- Wheel at the end of a hollow shaft in a robot's elbow; it also supports a second shaft that passes through it.
- Datum: the front face of the second shaft's ball bearing (17 × 40 × 12 mm), which this part must hold from 0 to 12 mm.
- The hollow shaft starts at 14 mm: 35.01 mm in diameter, with a key 10 mm wide that stands 2.3 mm proud from 16 to 32 mm.
- At 34 mm lies the inner ring of a 35 × 62 × 14 mm bearing. Only that ring, 44 mm across, may be touched.
- Driving pinion: 42 spur teeth, module 2, from −1 to 19 mm, 105 mm away. Reduction 1.5:1.
- 44 N m peak, 2,130 rpm, grease.
- May be heated to 180 °C for fitting.
- Yearly need: 40.

A reduction of 1.5 on 42 teeth gives 63, and at module 2 the centre distance comes to 105 mm. The teeth are 18 mm wide and stay 1 mm inside the pinion's at each end. They carry only 44 / 0.063 = 700 N, so case-hardened 16MnCr5 is ample. But the pitch line runs at π × 0.126 × 2,130 / 60 = 14 m/s, too fast for spur teeth left as hobbed and hardened, so the flanks are ground after hardening.

The length is harder. One piece must hold a bearing, grip a shaft and locate another bearing within 34 mm. I sink the small bearing into the toothed disc, in a recess 40 mm across and 12.2 mm deep. Behind it the 35 mm bore grips 20 mm of shaft.

The hub is 54 mm across and steps down to 45 mm for its last 2 mm. With its chamfer the end face is 44 mm, so it meets only the rotating inner ring.

The keyway is 2.4 mm deep to suit the low key. The bore is ground 0.02 mm under size, and the gear is warmed and slid on.

The model, in CadQuery:

```python
"""J5 gear."""

import math
import cadquery as cq

LEAD = 0.5  # lead-in chamfer of seats and shaft ends
SHRINK = 0.02  # a gear's bore is so much under size; at 180 C it slides on
BACKLASH = 0.1  # taken off each gear's teeth
KEY_WIDTH = 10  # DIN 6885 for the 35 shaft
LOW_KEYWAY = 2.4  # in the hubs on the hollow 35 shaft

MODULE, TEETH = 2, 63
WIDTH, LENGTH = 18, 34  # of the toothed rim, and over the hub
BORE = 35
RECESS, RECESS_DEPTH = 40, 12.2  # diameter and depth of a bearing seat at z = 0


def polar(r, angle):
    return r * math.cos(math.radians(angle)), r * math.sin(math.radians(angle))


def broken(steps, way=-1, edge=LEAD):
    """Steps (diameter, z) of a shaft, or with way = 1 of a bore, with a chamfer at both ends."""
    (d0, z0), (d1, z1) = steps[0], steps[-1]
    return [(d0 + 2 * way * edge, z0), (d0, z0 + edge), *steps[1:-1], (d1, z1 - edge), (d1 + 2 * way * edge, z1)]


def half_tooth(module, teeth, r):
    """Half the angle of a 20 degree involute tooth at radius r, in degrees."""
    pitch_r = module * teeth / 2
    base_r = pitch_r * math.cos(math.radians(20))
    at_pitch, at_r = (math.acos(min(1, base_r / radius)) for radius in (pitch_r, r))
    return math.degrees(math.pi / 2 / teeth - BACKLASH / 2 / pitch_r + math.tan(at_pitch) - at_pitch - math.tan(at_r) + at_r)


def tooth_gap():
    radii = [MODULE * (TEETH / 2 + h) for h in (-1.25, -0.9, -0.5, 0, 0.5, 1.1)]
    near, far = (
        [polar(r, 180 / TEETH + s * (180 / TEETH - half_tooth(MODULE, TEETH, r))) for r in radii]
        for s in (-1, 1)
    )
    return (
        cq.Workplane("XY")
        .spline(near)
        .lineTo(*far[-1])
        .spline(far[::-1])
        .close()
        .extrude(WIDTH)
        .val()
    )


bore = BORE - SHRINK
outside = broken([(130, 0), (130, WIDTH), (54, WIDTH), (54, 32), (45, 32), (45, LENGTH)])
inside = broken(
    [
        (RECESS, 0),
        (RECESS, RECESS_DEPTH),
        (RECESS - 4, RECESS_DEPTH),
        (RECESS - 4, RECESS_DEPTH + 1),
        (bore, RECESS_DEPTH + 1),
        (bore, LENGTH),
    ],
    1,
)
blank = (
    cq.Workplane("XZ")
    .polyline([(d / 2, z) for d, z in outside + inside[::-1]])
    .close()
    .revolve(360, (0, 0), (0, 1))
)

gap = tooth_gap()
gaps = cq.Workplane("XY").polarArray(0, 0, 360, TEETH).eachpoint(lambda loc: gap.moved(loc), True)

keyway = cq.Workplane("XY").box(BORE / 2 + LOW_KEYWAY, KEY_WIDTH, LENGTH, centered=(False, True, False))

result = blank.cut(gaps).cut(keyway)
```
